- Housing of a robot arm's largest joint. It holds the drive and passes its torque, 200 N m at peak, to the next link at a right angle. Datum: nose face and joint axis.
- Front: the gear's flange, 122 mm across, seats 18 mm behind the nose, with a 110 mm body behind it. Twenty M3 screws on a 116 mm circle.
- Rear: a 115 mm gear cover enters from behind. The drive board is 123 mm behind the nose, and its plugs must stay in reach. A cap, made to suit, closes this end.
- Side outlet: axis 69 mm behind the nose, end face 80 mm from the joint axis. It takes a 110 mm spigot, 12 mm deep, with twelve M5 radial countersunk screws and a 4 mm dowel. A 120 mm seat for a rubber band covers them.
- A 5 mm cable bundle runs from rear to outlet.
- Cleanroom, wiped down. 240 a year.

This is a hollow T with three open ends, which suits sand casting: one core forms the whole inside and is held at all three openings. At 240 a year a die would not pay, and milling from solid would turn most of the block into chips. A356 casts well at the 4 mm wall.

The barrel is 130 mm across. Boring the nose to 122.4 mm for the gear's flange leaves 3.8 mm. Behind it, a ring 8 mm thick takes the M3 threads. M4 on the same circle would leave under 1 mm to the 110 mm bore.

The outlet's neck is 126 mm across and spans 6 to 132 mm behind the nose. The rear face therefore slants: it is 135 mm back on the neck's side and only 95 mm opposite, which leaves the board's plugs open to a hand. The rear bore has two flats 119 mm apart, and the gear cover passes between them.

Only the seats at nose, rear and neck are milled. The outside is painted.

The part in CadQuery (millimetres):

```python
"""Shoulder housing."""

import cadquery as cq

PITCH = {2.5: 0.45, 3: 0.5, 4: 0.7, 5: 0.8, 6: 1, 8: 1.25, 10: 1.5}
CLEAR = {2.5: 2.9, 3: 3.4, 4: 4.5, 5: 5.5, 6: 6.6, 8: 9, 10: 11}
SUNK_HEAD = 2.24  # times the thread, ISO 10642
SLIP = 0.04
GAP, SOCKET = 0.5, 12

# the heavy joint
gear_od = 110
flange, ring_at, ring = 122, 18, 8
pcd, ring_n, ring_m = 116, 20, 3
RING_PLAY = 0.1

dowel_d, dowel_slot = 4, 8.5  # clocks each spigot in its socket, and each tube on its collars
# the housing's milled rear bore, with a flat and a sunk seat for each of the cap's screws
register_deep, register_step, register_flat = 6, 0.5, 5.5
register_corner, register_seat, register_sunk = 10, 6, 1.5
cap_inset, cap_m, cap_screw, cap_grip = 3, 2.5, 25, 19

# the shoulder
d, wall, axis, neck, reach = 130, 4, 69, 126, 80
socket, seat, m, n = 110, 120, 5, 12
seam, drop, top, blend = 115, 20, 146, 5

neck_root = cq.Plane(origin=(0, 0, -axis), xDir=(0, 0, 1), normal=(1, 0, 0))
neck_face = cq.Plane(origin=(reach, 0, -axis), xDir=(0, 0, 1), normal=(1, 0, 0))
# The slanted seam under the cap; its z looks at the cap.
rear_face = cq.Plane(origin=(0, 0, -seam), xDir=(d / 2, 0, -drop), normal=(-drop, 0, -d / 2))

skin = (
    cq.Workplane("XY")
    .circle(d / 2)
    .extrude(-top - 10)
    .union(cq.Workplane(neck_root).circle(neck / 2).extrude(reach))
    .edges("%BSPLINE")
    .fillet(blend)
    .cut(cq.Workplane(rear_face).rect(3 * d, 3 * d).extrude(d))
)

# What the core leaves hollow: the room behind the screw ring, and the way through the neck.
floor = reach - SOCKET - GAP
behind, back = -ring_at - ring, -(seam - drop - register_deep)
r, throat = d / 2 - wall, neck / 2 - wall - 0.5

neck_room = (
    cq.Workplane(neck_root)
    .circle(throat)
    .extrude(floor - wall)
    .faces(">X")
    .edges()
    .fillet(2)
    .union(cq.Workplane(neck_root).circle(socket / 2 - 3).extrude(reach + 1))
    .cut(
        cq.Workplane("XY", origin=(-d, 0, behind))
        .box(d + floor, 2 * d, -behind, centered=(False, True, False))
    )
)
ring_room = (
    cq.Workplane("XY", origin=(0, 0, back))
    .circle(r)
    .extrude(behind - back)
    .faces(">Z")
    .edges()
    .fillet(2)
)

# The cap's lips enter its arcs, and the gear cover passes between its flats.
register_depth = register_deep + 2 * drop + 3
register = (
    cq.Workplane("XY", origin=(0, 0, back))
    .circle(d / 2 - wall - register_step)
    .extrude(-register_depth)
    .intersect(
        cq.Workplane("XY", origin=(0, 0, back))
        .rect(d, d - 2 * register_flat)
        .extrude(-register_depth)
    )
    .edges("|Z and (>Y or <Y)")
    .fillet(register_corner)
)
gear_room = (
    cq.Workplane("XY", origin=(0, 0, behind))
    .circle((gear_od + RING_PLAY) / 2)
    .extrude(1 - behind)
)
room = neck_room.union(ring_room).union(register).union(gear_room)

housing = skin.cut(room)

# Seat of the joint's flange, and its screws
housing = housing.cut(cq.Workplane("XY").circle((flange + 0.4) / 2).extrude(-ring_at))
housing = housing.cut(
    cq.Workplane("XY", origin=(0, 0, -ring_at))
    .polarArray(pcd / 2, 180 / ring_n, 360, ring_n)
    .circle(ring_m / 2)
    .extrude(-ring)
)

# On the two seats that are sunk into the slanted seam, square to the joint's axis.
sunk_z = register_sunk - seam
housing = housing.cut(
    cq.Workplane("XY", origin=(0, 0, sunk_z))
    .rect(register_seat, 2 * d)
    .extrude(-top - sunk_z)
)
# A blind thread, with the tapping drill two pitches deeper.
thread = cap_screw - cap_grip + 1
cap_screws = [(0, d / 2 - cap_inset), (0, cap_inset - d / 2)]
for hole_d, depth in ((cap_m, thread), (cap_m - PITCH[cap_m], thread + 2 * PITCH[cap_m])):
    housing = housing.cut(
        cq.Workplane("XY", origin=(0, 0, sunk_z))
        .pushPoints(cap_screws)
        .circle(hole_d / 2)
        .extrude(depth)
    )

# A bore for a spigot, a seat for the band, and the radial screws and the dowel's slot under it.
# The slot is open at the socket's face, and through its wall.
housing = housing.cut(
    cq.Workplane(neck_face)
    .center((socket + seat) / 4, 0)
    .slot2D((seat - socket) / 2 + 2 * dowel_d, dowel_d + SLIP)
    .extrude(-dowel_slot)
)
housing = housing.cut(
    cq.Workplane(neck_face).circle(seat / 2 + 10).circle(seat / 2).extrude(-SOCKET)
)
housing = housing.cut(
    cq.Workplane("XZ", origin=(0, 0, -axis))
    .polyline([
        (reach, 0),
        (reach, socket / 2 + 0.5),
        (reach - 0.5, socket / 2),
        (floor, socket / 2),
        (floor, 0),
    ])
    .close()
    .revolve(360, (0, 0, 0), (1, 0, 0))
)

sink, over = (SUNK_HEAD - 1) * m / 2, 1
shank = CLEAR[m] / 2
screw = (
    cq.Workplane("XZ", origin=(reach - SOCKET / 2, 0, -axis))
    .polyline([
        (0, socket / 2 - 1),
        (shank, socket / 2 - 1),
        (shank, seat / 2 - sink + shank - m / 2),
        (m / 2 + sink + over, seat / 2 + over),
        (0, seat / 2 + over),
    ])
    .close()
    .revolve(360, (0, 0, 0), (0, 1, 0))
)
for k in range(n):
    housing = housing.cut(screw.rotate((0, 0, -axis), (1, 0, -axis), 360 / n * (k + 0.5)))

result = housing
```
